Two identical gears per instrument, 2,000 a year, each pass torque from a motor-driven shaft to one of two ring gears that stand side by side.

Measure along the shaft from the stop nearest the gear's own ring; a second stop lies 7.6 mm away. The gear must not wander between them.
- Shaft: 3.0 mm square throughout that length.
- Ring gears: module 0.5, 50 teeth, 20° pressure angle, 26 mm across the tips, axis 16.75 mm from the shaft's.
- The driven ring reaches to 3.55 mm. The other begins at 4.05 mm and runs on past the second stop. It turns independently and must not be touched.

The tooth ratio should stay close to 3:1. Peak torque is 0.15 N m, in both directions. The gears see instrument lubricant, washing water and steam at 134 °C.

At 16.75 mm centres and module 0.5, the mating gear has 17 teeth: 0.5 × (50 + 17) / 2 = 16.75. That is 2.94:1, and 17 teeth at 20° are just enough to avoid serious undercut.

The teeth are 3.2 mm wide, so they end 0.8 mm short of the neighbouring ring. The rest of the length has to pass that ring's tips, which leave 16.75 − 13 = 3.75 mm of radius. I therefore make the hub 6.6 mm in diameter, with 0.45 mm to spare. Overall length is 7.5 mm between the stops, so the gear spaces itself.

Tooth load is 0.15 N m / 4.25 mm = 35 N. With a form factor near 0.3, root stress is 35 / (3.2 × 0.5 × 0.3), about 75 MPa.

The blank is turned in 420, broached to a 3.05 mm square and hobbed, then hardened to 44 HRC against wear and passivated. Thinning the teeth by 0.08 mm gives backlash.

The part in CadQuery (millimetres):

```python
"""Coupler gear."""

from math import acos, cos, pi, radians, sin, tan
import cadquery as cq

OUTER_MODULE = 0.5
GEAR_TEETH = 17
BACKLASH = 0.08
GEAR_X = (18.9, 26.4)
GEAR_W = 3.2
GEAR_SQUARE = 3


def teeth(module, count, outer=1.0, inner=1.25, thinner=BACKLASH, shift=0.0):
    """An involute gear of 20 degrees, one tooth on +X."""
    pitch = module * count / 2
    base, tip, root = pitch * cos(radians(20)), pitch + (outer + shift) * module, pitch - (inner - shift) * module
    involute = lambda r: tan(acos(min(base / r, 1))) - acos(min(base / r, 1))
    half = lambda r: ((pi / 2 + 2 * shift * tan(radians(20))) * module - thinner) / (2 * pitch) + involute(pitch) - involute(r)
    polar = lambda r, a: (r * cos(a), r * sin(a))
    low, mid = max(base, root), (max(base, root) + tip) / 2
    sketch = cq.Workplane("XY").moveTo(*polar(root, -half(root)))
    for k in range(count):
        middle, step = 2 * pi * k / count, 2 * pi / count
        if base > root:
            sketch = sketch.lineTo(*polar(base, middle - half(base)))
        sketch = (
            sketch.threePointArc(polar(mid, middle - half(mid)), polar(tip, middle - half(tip)))
            .lineTo(*polar(tip, middle + half(tip)))
            .threePointArc(polar(mid, middle + half(mid)), polar(low, middle + half(low)))
        )
        if base > root:
            sketch = sketch.lineTo(*polar(root, middle + half(base)))
        sketch = sketch.lineTo(*polar(root, middle + step - half(root)))
    return sketch.close()


GEAR_HUB = 6.6

gear = (
    teeth(OUTER_MODULE, GEAR_TEETH)
    .extrude(GEAR_W)
    .union(cq.Workplane("XY").circle(GEAR_HUB / 2).extrude(GEAR_X[1] - GEAR_X[0]))
    .cut(cq.Workplane("XY").box(GEAR_SQUARE + 0.05, GEAR_SQUARE + 0.05, 20))
)

result = gear
```
